This is the striker that ends a robot's turn about its base. It sits under the rim of a turning steel ring and hits buffers on either side. It is needed 1,500 times a year.

Radii are from the axis of rotation, angles from the striker's middle, heights from the ring's flat underside.
- Ring: 490 mm outside. On a 460 mm circle it has reamed 13 mm holes at ±9° and ±27°, and 16 mm dowels at 0° and 18° that stand 30 mm out.
- Inward, the ring's own collar hangs down at radius 212.
- Buffers: 50 mm across, centred at radius 296 and 4 mm below the underside.
- Free space: out to radius 331, from 44 mm below to 49 above.
- Load: 41 kN in normal use, 232 kN once in a crash, from either side.
- The ring's holes have small position errors.
- Splashes and dust.

A crash pushes with 232 kN at radius 296, about 76 mm outside the middle of the fixings, so it both shears and twists them. Four 13 mm fit-bolt shanks and two 16 mm dowels offer 933 mm², which makes 249 MPa of direct shear. With the twist I estimate up to 590 MPa in the outermost bolt, and grade 10.9 shears at about 620. A crash test must confirm it.

All six must share the load in spite of hole errors. I bore the holes 0.25 mm larger than the shanks; in a crash the cam slips by about half of that, and then all bear.

The shape is a curved flange, 30 mm thick, with a thick nose that rises outside the ring's rim. The nose's flanks are radial, 6° to each side, about 62 mm apart at the buffers. Its height of about 56 mm covers their 50.

Ductile iron suits a lump like this, and sand casting needs no core: the mould parts through the nose. Both flange faces are machined out to radius 248, which clears the ring by 3 mm.

The part in FreeCAD (millimetres):

```python
"""Stop cam. Z points up from the flange's lower face, so the ring's underside lies at 30. X runs out through the nose's middle, and angles count anticlockwise seen from above."""

import math
import FreeCAD as App
import Part
from FreeCAD import Vector

SMALL_STOCK = 3
DRAFT = 2
LEAD = 0.5  # lead-in chamfer
STOP_LEVEL = 262
RING_D = 490
RING_LOW = 266


def polar(radius, angle, centre=(0, 0)):
    return centre[0] + radius * math.cos(math.radians(angle)), centre[1] + radius * math.sin(math.radians(angle))


def bolt_circle(d, count, first=0):
    return [polar(d / 2, first + 360 * k / count) for k in range(count)]


def outline(corners, level, inset=0):
    """A polygon, listed counter-clockwise and drawn in by the inset; a third number rounds that corner."""
    points = [Vector(c[0], c[1], level) for c in corners]
    bends = []
    for before, point, after, corner in zip(points[-1:] + points[:-1], points, points[1:] + points[:1], corners):
        a = (point - before).normalize()
        b = (after - point).normalize()
        inward = (b - a) * (1 / a.cross(b).z)
        tip = point + inward * inset
        if len(corner) > 2:
            radius = corner[2] - inset
            tangent = radius * math.tan(a.getAngle(b) / 2)
            centre = tip + inward * radius
            middle = centre + (tip - centre).normalize() * radius
            bends.append((tip - a * tangent, middle, tip + b * tangent))
        else:
            bends.append((tip,))
    edges = []
    for bend, following in zip(bends, bends[1:] + bends[:1]):
        if len(bend) > 1:
            edges.append(Part.Arc(*bend).toShape())
        edges.append(Part.LineSegment(bend[-1], following[0]).toShape())
    return Part.Wire(edges)


def belt(circles, y):
    """The outline that a belt takes round circles (x, z, radius), listed counter-clockwise."""
    pairs = list(zip(circles, circles[1:] + circles[:1]))
    normals = [math.degrees(math.atan2(b[1] - a[1], b[0] - a[0]) - math.acos((a[2] - b[2]) / math.dist(a[:2], b[:2]))) for a, b in pairs]

    def spot(circle, angle):
        x, z = polar(circle[2], angle, circle)
        return Vector(x, y, z)

    edges = []
    for (a, b), normal, following in zip(pairs, normals, normals[1:] + normals[:1]):
        edges.append(Part.LineSegment(spot(a, normal), spot(b, normal)).toShape())
        edges.append(Part.Arc(*(spot(b, normal + (following - normal) % 360 * k / 2) for k in range(3))).toShape())
    return Part.Face(Part.Wire(edges))


def draw_in(start, end):
    """How far the draft draws a wall in between two levels."""
    return abs(end - start) * math.tan(math.radians(DRAFT))


def pad(corners, start, end):
    """Extrudes an outline with draft from one level to another."""
    return Part.makeLoft([outline(corners, start), outline(corners, end, draw_in(start, end))], True, True)


def drill(spots, d):
    """The cutters of through holes with a lead-in chamfer at the top."""
    cutters = []
    for x, y in spots:
        cutters.append(Part.makeCylinder(d / 2, CAM_T + 1, Vector(x, y, -1)))
        cutters.append(Part.makeCone(d / 2, d / 2 + LEAD, LEAD, Vector(x, y, CAM_T - LEAD)))
    return cutters


A1_CASE_BOLTS = bolt_circle(460, 20, 9)
CAM_DOWELS = bolt_circle(460, 20)[:2]
CAM_T, CAM_SEAT_D, CAM_BOLTS = 30, RING_D + 6, A1_CASE_BOLTS[:2] + A1_CASE_BOLTS[-2:]
CAM_PARTING, CAM_FLANK, CAM_HALF, FIT_BOLT_D = STOP_LEVEL - RING_LOW + CAM_T, 6, 32, 13  # the nose's flanks and the flange's ends lie so many degrees to each side
CAM_SIDE = [(261, 22), (256, 58, 60), (*polar(247, CAM_HALF), 8), polar(200, CAM_HALF)]
CAM_NOSE = [(269, CAM_PARTING - 4, 19.5), (294, CAM_PARTING, 28)]
CAM_LIP_END, CAM_RUNOUT_D = 26, 50  # at this angle the facing runs out through the rim, so that the cast lip ends square
CAM_PLAY = 0.25  # for the errors of the ring's holes; in a crash the cam slips by half of it, and all six shanks bear
CAM_HOLES = (CAM_BOLTS, FIT_BOLT_D + CAM_PLAY)
CAM_DOWEL_HOLES = (CAM_DOWELS, 16 + CAM_PLAY)


def cam_skin():
    flank = [polar(radius, side * CAM_FLANK) for radius, side in ((240, -1), (335, -1), (335, 1), (240, 1))]
    nose = pad(flank, CAM_PARTING, -15).fuse(pad(flank, CAM_PARTING, 55))
    nose = nose.common(belt(CAM_NOSE, -40).extrude(Vector(0, 80, 0)))

    flange = CAM_SIDE + [(x, -y, *radius) for x, y, *radius in CAM_SIDE[::-1]]
    halves = []
    for end in (-SMALL_STOCK, CAM_T + SMALL_STOCK):
        low, high = sorted((CAM_PARTING, end))
        bore = Part.makeCone(214 + draw_in(CAM_PARTING, low), 214 + draw_in(CAM_PARTING, high), high - low, Vector(0, 0, low))
        # the seam goes to the back, clear of the flange
        bore = bore.rotated(Vector(0, 0, 0), Vector(0, 0, 1), 180)
        halves.append(pad(flange, CAM_PARTING, end).cut(bore))
    return nose.multiFuse(halves).removeSplitter()


cam = cam_skin()
facing = []
for level in (-SMALL_STOCK, CAM_T):
    seat = Part.makeCylinder(CAM_SEAT_D / 2, SMALL_STOCK, Vector(0, 0, level))
    facing.append(seat.rotated(Vector(0, 0, 0), Vector(0, 0, 1), 180))
    for side in (1, -1):
        x, y = polar(CAM_SEAT_D / 2, side * CAM_LIP_END)
        facing.append(Part.makeCylinder(CAM_RUNOUT_D / 2, SMALL_STOCK, Vector(x, y, level)))
cam = cam.cut(facing)
cam = cam.cut(drill(*CAM_HOLES) + drill(*CAM_DOWEL_HOLES))

result = cam.removeSplitter()
Part.show(result)
```
